The electronics end of a large robot joint needs a removable cover. Take the crossing of joint axis and side port as zero. The housing, Ø151 outside with a milled mouth of Ø142, ends in a plane that crosses the axis at 54 mm and rises 21° toward the port. Six M3 posts stand on Ø131: those 30° either side of the port end at 86.5 mm, those at 90° at 76.5, and those at 150° at 66.5. Plugs on a Ø94 board reach up to 69 mm. A 2 mm foam gasket, squeezed to 1.35 mm, lies between cover and housing. The cover carries no load but gets knocked by people, must keep out splashes, and works at 0 to 50 °C; 8,000 a year.

A tough, light shell in these numbers is a moulding, and PC-ABS takes knocks well. The wall is 2.5 mm throughout, with 3° of draft on the side.

The posts rise 20 mm over 113 mm toward the port, which is 10°. I slope the crown by the same angle, so every screw lies at a similar depth. The crown is slightly domed and its edge rounded with R10. Each screw sits in a recess that is open to the side, so the mould needs no slides there, and its head bears on 2.5 mm of plastic right on the post. The plastic is thus clamped against metal, and the posts set how far the foam is squeezed.

Four ribs, 1.2 mm thick at the tip, hang 4 mm below the housing's rim and find its mouth with 0.2 mm of play. They centre the cover before any screw is in. A bead 0.8 mm proud runs round the lower edge.

The model, in CadQuery:

```python
"""Large cap."""

import math
import cadquery as cq

CLEAR = {3: 3.4, 4: 4.5, 5: 5.5, 6: 6.6}
BEARING_LIP = 1
FRONT_SPIGOT = 2
CAP_WALL = 2.5
CAP_DRAFT = 3
BEAD = 0.8
BEAD_HEIGHT = 3
FOAM_FITTED = 1.35
RECESS_R = 3.6
RIB, RIB_DEPTH, RIB_REACH, RIB_PLAY = 1.2, 2.5, 4, 0.2  # the ribs that centre a cap in its housing's mouth

BEARING_W = 7

# z is the joint's axis, with the output below and the cap above
R, WALL = 75.5, 4.5
OUTPUT = -88.5  # seam faces
RIM, RIM_SLOPE = 54, 21  # the cap's seat: height on the axis, slope
CROWN, CROWN_SLOPE, CROWN_R = 88, 10, 550
CORNER = 10
POST_R = 65.5
POSTS = ((30, 60), (90, 50), (150, 40), (210, 40), (270, 50), (330, 60))  # angle, length
RIBS = (45, 135, 225, 315)
WIDTHS = (15, 14, 24.4, 3.6, 4)  # output flange, circular spline, output bearing, flexspline brim, front plate
STACK, WINDING = 30, 6

MOUTH = R - WALL
FRONT_TOP = OUTPUT + sum(WIDTHS) + FRONT_SPIGOT
STACK_Z = FRONT_TOP + 1 + WINDING
REAR_Z = STACK_Z + STACK + WINDING + 1
DECK = REAR_Z + BEARING_LIP + BEARING_W


def rim_plane(lift=0):
    """Parallel to the cap's seat, lift above it on the axis."""
    slope = math.radians(RIM_SLOPE)
    return cq.Plane(
        origin=(0, 0, RIM + lift),
        xDir=(math.cos(slope), 0, math.sin(slope)),
        normal=(-math.sin(slope), 0, math.cos(slope)),
    )


def rim_ellipse(r, lift):
    """The barrel's section of radius r, lift above the cap's seat and parallel to it."""
    return cq.Workplane(rim_plane(lift)).ellipse(r / math.cos(math.radians(RIM_SLOPE)), r).val()


def cap_dome(inset):
    """The cap's drafted side, rounded corner and crown, inset from the skin; it runs on below the seat."""
    side = lambda lift: R - inset - lift * math.tan(math.radians(CAP_DRAFT))
    barrel = cq.Solid.makeLoft([rim_ellipse(side(lift), lift) for lift in (-20, 70)], True)
    crown = (
        cq.Workplane("XY")
        .sphere(CROWN_R - inset)
        .rotate((0, 0, 0), (1, 0, 0), 90)
        .translate((0, 0, -CROWN_R))
        .rotate((0, 0, 0), (0, 1, 0), -CROWN_SLOPE)
        .translate((0, 0, CROWN))
    )
    return cq.Workplane(obj=barrel).intersect(crown).faces("%SPHERE").edges().fillet(CORNER - inset)


def cap_seats():
    """Where each cap screw's head bears, with x pointing outward."""
    return [
        cq.Location((0, 0, 0), (0, 0, 1), angle) * cq.Location((POST_R, 0, DECK + length + CAP_WALL))
        for angle, length in POSTS
    ]


def cap_scallops(grow):
    """The screw recesses, open to the side; grown by a wall they are the bosses behind."""
    r = RECESS_R + grow
    scallop = cq.Workplane("XY", origin=(8, 0, -grow)).slot2D(16 + 2 * r, 2 * r).extrude(16, taper=-5)
    return [scallop.val().moved(seat) for seat in cap_seats()]


def cap_ribs():
    """They hang from the crown to below the seat, and find the housing's milled mouth."""
    r = MOUTH - RIB_PLAY
    seat = RIB_REACH + FOAM_FITTED + 2
    width = (
        cq.Workplane("YZ")
        .polyline([(RIB / 2, 0), (RIB - 0.05, 60), (0.05 - RIB, 60), (-RIB / 2, 0)])
        .close()
        .extrude(R)
    )
    rib = (
        cq.Workplane("XZ")
        .polyline([
            (r - RIB_DEPTH, 0),
            (r - 1.05, 0),
            (r - 0.05 + 0.05 / seat, 1),
            (r, seat),
            (R, seat),
            (R, 60),
            (r - RIB_DEPTH - 3, 60),
        ])
        .close()
        .extrude(RIB, both=True)
        .intersect(width)
    )
    dome = cap_dome(CAP_WALL - 0.5)
    ribs = []
    for angle in RIBS:
        tip = RIM + r * math.cos(math.radians(angle)) * math.tan(math.radians(RIM_SLOPE)) - RIB_REACH
        ribs.append(rib.translate((0, 0, tip)).rotate((0, 0, 0), (0, 0, 1), angle).intersect(dome))
    return ribs


def cap_outside():
    outside = cap_dome(0)
    for scallop in cap_scallops(0):
        outside = outside.cut(scallop)
    bead = cq.Solid.makeLoft(
        [
            rim_ellipse(R + out, lift)
            for out, lift in ((BEAD + 0.1, -1), (BEAD - 0.1, BEAD_HEIGHT), (-0.6, BEAD_HEIGHT + 1.5))
        ],
        True,
    )
    above_seat = cq.Workplane(rim_plane()).workplane(offset=FOAM_FITTED).rect(400, 400).extrude(200)
    return outside.union(cq.Workplane(obj=bead)).intersect(above_seat)


def cap_inside():
    inside = cap_dome(CAP_WALL)
    for scallop in cap_scallops(CAP_WALL):
        inside = inside.cut(scallop)
    hole = cq.Workplane("XY").circle(CLEAR[3] / 2 + 0.1).extrude(-(CAP_WALL + 1))
    for seat in cap_seats():
        inside = inside.union(cq.Workplane(obj=hole.val().moved(seat)))
    return inside


shell = cap_outside().cut(cap_inside())
for rib in cap_ribs():
    shell = shell.union(rib)

result = shell
```
